A paint spray gun needs a seal where its ground 2.5 mm needle leaves the paint chamber, holding back only the head of a small cup while the needle slides 3 mm at each pull. The seal sits in a reamed 5.0 mm bore, 5 mm long; from the front a nut with a 90° hollow cone, 4.2 mm at its mouth and with a 2.8 mm through hole, bears on it, and from behind a spring of 4.76 mm outside and 3.56 mm inside diameter pushes with 11 N. The needle's return spring has only 15 N at closing, so drag must stay well below that; the seal meets solvent and waterborne paint and strong thinners at 5 to 40 °C, and 30,000 are made a year.

Strong thinners swell most rubbers, and drag has to stay low, so the packing is PTFE, turned from rod.

It is a plain ring 2.5 mm long with a 2.5 mm bore, the needle's own size. The outside is 5.03 mm in a 5.0 mm bore. That 0.03 mm of press seals the outside and closes the bore lightly on the needle, without a rubber seal's large squeeze.

The front is a 45° cone from 5.03 mm down to a 3 mm face. It fits the nut's 90° hollow, so the spring's 11 N also presses the ring inward and takes up wear. The back is flat for the spring.

Drag is the open point. At the tight end of the tolerances it is estimated at 9 N against the 15 N return spring, so first samples must show that the needle always closes.

CAD program (OpenSCAD, mm):

```openscad
// Needle packing.

$fn = 96;

PACKING_PRESS = 0.03;
NEEDLE_D = 2.5;
PACKING_D = 5;
PACKING_L = 2.5;
PACKING_CONE = [1.5, 2.1];

module packing() {
    packing_r = (PACKING_D + PACKING_PRESS) / 2;
    chamfer = packing_r - PACKING_CONE[0];

    rotate_extrude()
        polygon([
            [NEEDLE_D / 2, -PACKING_L],
            [packing_r, -PACKING_L],
            [packing_r, -chamfer],
            [PACKING_CONE[0], 0],
            [NEEDLE_D / 2, 0]
        ]);
}

packing();
```
